- Upright back wall of a robot's base box. It carries the lift's two guide rails. x runs from the middle, z from the box's underside.
- Fits between floor and top plate (z 12 to 338) and side panels (x ±117.5). Their M5 screws enter its edges 6 mm from its outer face: at x ±110 above and below, at z 60, 175 and 290 on the sides.
- Rails: 20 mm wide, 320 mm long, at x ±80, six M5 screws each from z 25 at 60 mm pitch. They must lie parallel.
- A 60 mm fan at z 125 (M4, 50 mm square). Sockets at z 296: x -36 (34 mm hole, M3 on 31.8 mm) and x 36 (28 mm, M3 on 27 mm).
- M3 switches at x -107, z 68 and 274; M4 earth at x 0, z 326.
- Load: 140 N m tipping, through runner blocks 82 mm apart.
- Keep it light. 40 a year.

The rails decide this piece. The tipping moment gives 140 / 0.082 = 1.7 kN a row of blocks, or 0.85 kN on each rail, pulling at its M5 screws.

I mill the wall from 12 mm aluminium plate. That leaves 3.5 mm of metal on each side of the M5 threads in its edges, and 11 mm of thread under each rail. Each rail lies in a seat 1 mm deep and 20.1 mm wide, whose shoulders set the two parallel without a gauge, provided that each rail is pressed against its inner shoulder while its screws are tightened. Left loose in their 0.1 mm of play, the two could run up to 0.2 mm out of parallel.

To save mass, pockets 9 mm deep leave a 3 mm skin on the outside. They stop short of the rails, so that a band at least 29 mm wide stays free of pockets behind each one. Metal also stays round the fan, the sockets and the side screws. The pockets' corners have radii of 9 to 11 mm, for a stout cutter. The fan's opening is 57 mm.

The model, in build123d:

```python
"""Rear wall."""

from build123d import *

PITCH = {2: 0.4, 3: 0.5, 4: 0.7, 5: 0.8, 6: 1.0, 8: 1.25}
FIT = 0.05  # play on each side of a rail in its seat
LIFT_STROKE = 150
BOX_W = 240
BOX_H = 350
END_T = 12
SHEET_T = 2.5
PLATE_SKIN = 3  # over the plates' lightening pockets
HALF_W, WALL_TOP = BOX_W / 2, BOX_H - END_T
FLANGE_SCREW_X = 110
REAR_T = 12  # the rear wall carries the rails
REAR_SIDE_Z = (60, 175, 290)
SOCKET_X, SOCKET_Z = 36, 296
POWER_SHELL = dict(flange=39.7, holes=31.8, barrel=34.9, rear=33.3, cut_out=34)  # shell 22 circular connector, thread 1 3/8-18
SIGNAL_SHELL = dict(flange=33.3, holes=27, barrel=28.6, rear=27, cut_out=28)  # shell 18 circular connector, thread 1 1/8-18
FAN_SIZE = 60
FAN_Z = 125
FAN_HOLES = 25
FRAME_EARTH_AT = (0, 326)
RAIL_X = 80
RAIL_W = 20
RAIL_Z = (15, 335)
RAIL_PITCH = 60
RAIL_SEAT = 1
RAIL_SCREW_Z = [RAIL_Z[0] + 10 + k * RAIL_PITCH for k in range(6)]
SLIDE_X = 104
FLAG_T = 6
FLAG_H = 28
FLAG_Z = 96
SWITCH_SPOT = 13
LIMIT_X = -SLIDE_X - FLAG_T / 2
LIMIT_Z = (FLAG_Z - FLAG_H / 2 - 1 - SWITCH_SPOT, FLAG_Z + FLAG_H / 2 + LIFT_STROKE + 1 + SWITCH_SPOT)  # the lift's limit switches trip 1 past each end of its stroke
FACES = {"+Z": (0, 0, 1), "-Z": (0, 0, -1), "+Y": (0, 1, 0), "-Y": (0, -1, 0), "+X": (1, 0, 0), "-X": (-1, 0, 0)}
DOWNWARD = (Align.CENTER, Align.CENTER, Align.MAX)
CENTRE = [(0, 0)]


def on(face, at, spots=CENTRE):
    """Places on a face, z pointing out of it. Spots are (x, y), (x, z) or (y, z)."""
    point = {"Z": lambda u, v: (u, v, at), "Y": lambda u, v: (u, at, v), "X": lambda u, v: (at, u, v)}[face[1]]
    return [Location(Plane(point(*s), x_dir=(0, 1, 0) if face[1] == "X" else (1, 0, 0), z_dir=FACES[face])) for s in spots]


def grid(us, vs):
    return [(u, v) for u in us for v in vs]


def both(size, middle=0):
    return middle - size, middle + size


def facing(y):
    """A sketch plane with x and z, which extrudes to -y."""
    return Plane.XZ.offset(-y)


def patch(us, vs, r=0, mode=Mode.ADD):
    """A rectangle between limits."""
    with Locations((sum(us) / 2, sum(vs) / 2)):
        w, h = abs(us[1] - us[0]), abs(vs[1] - vs[0])
        RectangleRounded(w, h, r, mode=mode) if r else Rectangle(w, h, mode=mode)


def discs(spots, d, mode=Mode.ADD):
    with Locations(*spots):
        Circle(d / 2, mode=mode)


def bore(places, d, depth, lead=0):
    with Locations(*places):
        Cylinder(d / 2, depth, align=DOWNWARD, mode=Mode.SUBTRACT)
        if lead:
            Cone(d / 2, d / 2 + lead, lead, align=DOWNWARD, mode=Mode.SUBTRACT)


def tapped(places, size, depth):
    """A blind thread, drilled three pitches deeper."""
    bore(places, size, depth)
    bore(places, round(size - PITCH[size], 1), depth + 3 * PITCH[size])


SOCKETS = grid(both(SOCKET_X), [SOCKET_Z])
SOCKET_SCREWS = [s for (x, z), shell in zip(SOCKETS, (POWER_SHELL, SIGNAL_SHELL)) for s in grid(both(shell["holes"] / 2, x), both(shell["holes"] / 2, z))]
FAN_SCREWS = grid(both(FAN_HOLES), both(FAN_HOLES, FAN_Z))
RAIL_SCREWS = grid(both(RAIL_X), RAIL_SCREW_Z)

inner = HALF_W - SHEET_T
with BuildPart() as wall:
    with BuildSketch(facing(0)):
        patch(both(inner), (END_T, WALL_TOP))
        discs([(0, FAN_Z)], FAN_SIZE - 3, Mode.SUBTRACT)
        discs(SOCKETS[:1], POWER_SHELL["cut_out"], Mode.SUBTRACT)
        discs(SOCKETS[1:], SIGNAL_SHELL["cut_out"], Mode.SUBTRACT)
    extrude(amount=-REAR_T)
    with BuildSketch(facing(0)):  # the rails lie against the shoulders of these seats
        for x in both(RAIL_X):
            patch(both(RAIL_W / 2 + FIT, x), (END_T, WALL_TOP))
    extrude(amount=-RAIL_SEAT, mode=Mode.SUBTRACT)
    with BuildSketch(facing(0)):  # lightening pockets
        patch(both(65), (24, FAN_Z - 35), 11)
        patch(both(65), (FAN_Z + 35, SOCKET_Z - 22), 11)
        for s in (-1, 1):
            patch((s * 35, s * 65), both(31, FAN_Z), 11)
            for zs in ((92, REAR_SIDE_Z[1] - 8), (REAR_SIDE_Z[1] + 8, 252)):
                patch((s * 94, s * 113), zs, 9.2)
    extrude(amount=PLATE_SKIN - REAR_T, mode=Mode.SUBTRACT)
    bore(on("-Y", 0, RAIL_SCREWS), 5, REAR_T)
    bore(on("-Y", 0, FAN_SCREWS + [FRAME_EARTH_AT]), 4, REAR_T)
    bore(on("-Y", 0, SOCKET_SCREWS), 3, REAR_T)
    tapped(on("-Y", 0, grid([LIMIT_X], LIMIT_Z)), 3, 6)
    ends = grid(both(FLANGE_SCREW_X), [REAR_T / 2])
    tapped(on("+Z", WALL_TOP, ends) + on("-Z", END_T, ends), 5, 10)
    tapped(on("+X", inner, grid([REAR_T / 2], REAR_SIDE_Z)) + on("-X", -inner, grid([REAR_T / 2], REAR_SIDE_Z)), 5, 11)

result = wall.part
```
